- Keeps a cloth cuff from creeping up the shin when an elastic strap pulls on it from behind the knee.
- Place: inside the cuff's inner end, where it meets the front of the shin. The band is 65 mm high there, with 7.5 mm of binding at its upper and lower edges. The band's tip is 80 mm from the middle of this place.
- Pull on the cuff: 75 N in each squat, 245 N at the very most. The swell of the calf and the tightness of the band share it.
- The leg is 26 to 34 cm round, in trousers.
- It must bend round the shin and not be felt as a lump.
- Sweat, daily wear, hand washing.
- 5,000 a year.

Friction is the whole job, so the material comes first: silicone grips trouser cloth, and sweat and washing don't harm it. A 1 mm sheet bends round the shin and is thin enough not to press.

The patch is 80 mm along the band and 30 mm high. Between the bindings there are 50 mm, so 10 mm of cloth stays free above and below, and the patch never lies under the binding's thickness. Lengthwise it ends 40 mm short of the band's tip. How much of the pull it holds depends on how tightly the wearer closes the cuff, and has to be tested.

Corners of 12 mm radius keep it from peeling where it is sewn down. A plain rounded rectangle is die-cut from sheet, where moulding would gain nothing.

The model, in CadQuery:

```python
"""Cuff grip right, drawn bent round the shin as it is worn; it is cut flat.

The origin isn't on the patch: it lies behind the thigh, 72 above the crease of the knee, in the narrow neck by which the cuff hangs from the strap's buckle.
From there x points to the wearer's right, y up the shin and z backward; the patch's middle is 128.5 lower, on the front of the shin."""

import math
import cadquery as cq

HOOK = 1  # hook tape
CUFF_PLY = 2
CUFF_OFFSET = 8  # it stands outboard of the tongue
CUFF_PLAN = ((20, 64, 31), (10, 46, 50), (14, 70, 45))  # flat, turn, radius
CUFF_TOP = ((18.5, 0), (19, 18), (24, 43), (36, 64), (54, 80), (85, 92), (140, 96))  # girth, depth under the neck
CUFF_BOTTOM = ((12, 146), (45, 150), (90, 159), (140, 161))
GRIP, GRIP_S = (80, 30), 165  # on the front of the shin
GRIP_CORNER = 12


def sin(angle):
    return math.sin(math.radians(angle))


def cos(angle):
    return math.cos(math.radians(angle))


def tan(angle):
    return math.tan(math.radians(angle))


def walked(plan):
    """Where a plan that starts at the back and goes round the side comes to the front: x, y."""
    x, y, yaw = 0, 0, 0
    for flat, turn, radius in plan:
        x += flat * cos(yaw) + radius * (sin(yaw + turn) - sin(yaw))
        y += flat * sin(yaw) + radius * (cos(yaw) - cos(yaw + turn))
        yaw += turn
    return x, y


CUFF_MIDDLE = -(CUFF_TOP[-1][1] + CUFF_BOTTOM[-1][1]) / 2
FRONT_HALF, FRONT_Y = walked(CUFF_PLAN)  # half the flat on the front of the shin, and its depth

# The cuff's length from the neck to that flat; the offset tightens the first bend and lengthens the flat after it
(_, first_turn, first_radius), *_ = CUFF_PLAN
FRONT_S = (sum(flat + radius * math.radians(turn) for flat, turn, radius in CUFF_PLAN)
           + CUFF_OFFSET - CUFF_OFFSET / tan(first_turn / 2) * math.radians(first_turn))

BEND_R = CUFF_PLAN[-1][2]
OUTER = BEND_R - CUFF_PLY
INNER = OUTER - HOOK


def curled(length):
    """An end of the patch that lies in a bend: a tube's wall, cut square to its surface.
    The bend's axis is the y axis, and the end runs from the front toward +x."""
    half = GRIP[1] / 2
    middle = length / 2
    steps = 12

    def seen_from_axis(depth):
        def across(s):
            return depth * math.tan((s - middle) / BEND_R)

        lower = []
        for k in range(steps + 1):
            angle = 90 * k / steps
            s = length - GRIP_CORNER + GRIP_CORNER * sin(angle)
            lower.append((across(s), -half + GRIP_CORNER - GRIP_CORNER * cos(angle)))
        upper = [(x, -y) for x, y in reversed(lower)]
        parameters = list(range(steps + 1))
        return (
            cq.Workplane("XY", origin=(0, 0, -depth))
            .moveTo(across(0), -half)
            .lineTo(*lower[0])
            .spline(lower, parameters=parameters)
            .lineTo(*upper[0])
            .spline(upper, parameters=parameters)
            .lineTo(across(0), half)
            .close()
            .val()
        )

    outline = cq.Solid.makeLoft([seen_from_axis(INNER * 0.8), seen_from_axis(OUTER * 1.1)], True)
    outline = cq.Workplane(obj=outline).rotate((0, 0, 0), (0, 1, 0), -math.degrees(middle / BEND_R))
    wall = cq.Workplane("XZ").circle(OUTER).circle(INNER).extrude(half + 1, both=True)
    return wall.intersect(outline)


def make_cuff_grip_right():
    near = curled(FRONT_S - (GRIP_S - GRIP[0] / 2)).rotate((0, 0, 0), (0, 0, 1), 180)
    far = curled(GRIP_S + GRIP[0] / 2 - FRONT_S - 2 * FRONT_HALF)
    return (
        cq.Workplane("XY", origin=(0, 0, -OUTER))
        .box(2 * FRONT_HALF, GRIP[1], HOOK, centered=(True, True, False))
        .union(near.translate((-FRONT_HALF, 0, 0)))
        .union(far.translate((FRONT_HALF, 0, 0)))
        .translate((CUFF_OFFSET, CUFF_MIDDLE, BEND_R - FRONT_Y))
    )


result = make_cuff_grip_right()
```
